An angler's harness clips to a trolling reel at two points, one at each end of the reel; design that clip point. At 600 reels a year that makes 1,200.

Measure from the spool's axis, upward. The reel's frame and side plate meet on a flat joint, 70 mm in outside radius, and an M4 screw crosses that joint 65 mm up. The side plate can be recessed at the joint, up to 40 mm wide and 3.5 mm deep. Keep everything more than 58 mm from the axis, clear of the moving parts. The clip has an 8 mm hook, which must swing freely outside the 70 mm rim. One point may take the whole 294 N, pulling up and back toward the angler at about 37 degrees from vertical. It's wet with salt water all day.

A flat plate trapped in the joint needs no bracket and uses a screw that is already there. I cut it by laser from 3 mm 316 sheet and tumble it, so that no edge chafes the harness.

The plate is 36 mm wide where it sits in the recess. Its straight sides bear on the recess walls and stop the backward pull from turning it round the single screw, which passes a 4.3 mm hole.

Above the rim it tapers to a 10 mm radius round a 13 mm eye. The eye's centre is 79.5 mm from the axis, so its lower edge clears the rim by 3 mm and an 8 mm hook has room to swing. That leaves 3.5 mm of metal beside the eye: 294 N over two strips of 3.5 × 3 mm is about 14 MPa, far below what 316 carries.

The part in FreeCAD (millimetres):

```python
"""Lug."""

from math import cos, radians, sin, tan

import FreeCAD as App
import Part
from FreeCAD import Vector

SCREW_R = 65
LUG_T, LUG_W, LUG_BASE, LUG_SHOULDER, LUG_FLANK, LUG_EYE, LUG_EYE_D, LUG_R = 3.04, 36, 59, 69.5, 58, 79.5, 13, 10
SHOULDER_R = 2

half, peak = LUG_W / 2, LUG_SHOULDER + LUG_W / 2 * tan(radians(LUG_FLANK))
flank = radians(LUG_FLANK)
turn = radians(90 - LUG_FLANK)

# centres of the rounded tip and shoulders
tip_y = peak - LUG_R / cos(flank)
shoulder_x = half - SHOULDER_R
shoulder_y = LUG_SHOULDER - SHOULDER_R * tan(turn / 2)

# ends and middles of the arcs
tip_end = Vector(LUG_R * sin(flank), tip_y + LUG_R * cos(flank), 0)
shoulder_end = Vector(shoulder_x + SHOULDER_R * cos(turn), shoulder_y + SHOULDER_R * sin(turn), 0)
shoulder_mid = Vector(shoulder_x + SHOULDER_R * cos(turn / 2), shoulder_y + SHOULDER_R * sin(turn / 2), 0)

base_left, base_right = Vector(-half, LUG_BASE, 0), Vector(half, LUG_BASE, 0)
side_left, side_right = Vector(-half, shoulder_y, 0), Vector(half, shoulder_y, 0)
tip_left = Vector(-tip_end.x, tip_end.y, 0)
shoulder_end_left = Vector(-shoulder_end.x, shoulder_end.y, 0)
shoulder_mid_left = Vector(-shoulder_mid.x, shoulder_mid.y, 0)

outline = Part.Wire([
    Part.LineSegment(base_left, base_right).toShape(),
    Part.LineSegment(base_right, side_right).toShape(),
    Part.Arc(side_right, shoulder_mid, shoulder_end).toShape(),
    Part.LineSegment(shoulder_end, tip_end).toShape(),
    Part.Arc(tip_end, Vector(0, tip_y + LUG_R, 0), tip_left).toShape(),
    Part.LineSegment(tip_left, shoulder_end_left).toShape(),
    Part.Arc(shoulder_end_left, shoulder_mid_left, side_left).toShape(),
    Part.LineSegment(side_left, base_left).toShape(),
])
plate = Part.Face(outline).extrude(Vector(0, 0, LUG_T))

eye = Part.makeCylinder(LUG_EYE_D / 2, LUG_T + 2, Vector(0, LUG_EYE, -1))
screw = Part.makeCylinder(2.15, LUG_T + 2, Vector(0, SCREW_R, -1))

result = plate.cut(eye).cut(screw)
Part.show(result)
```
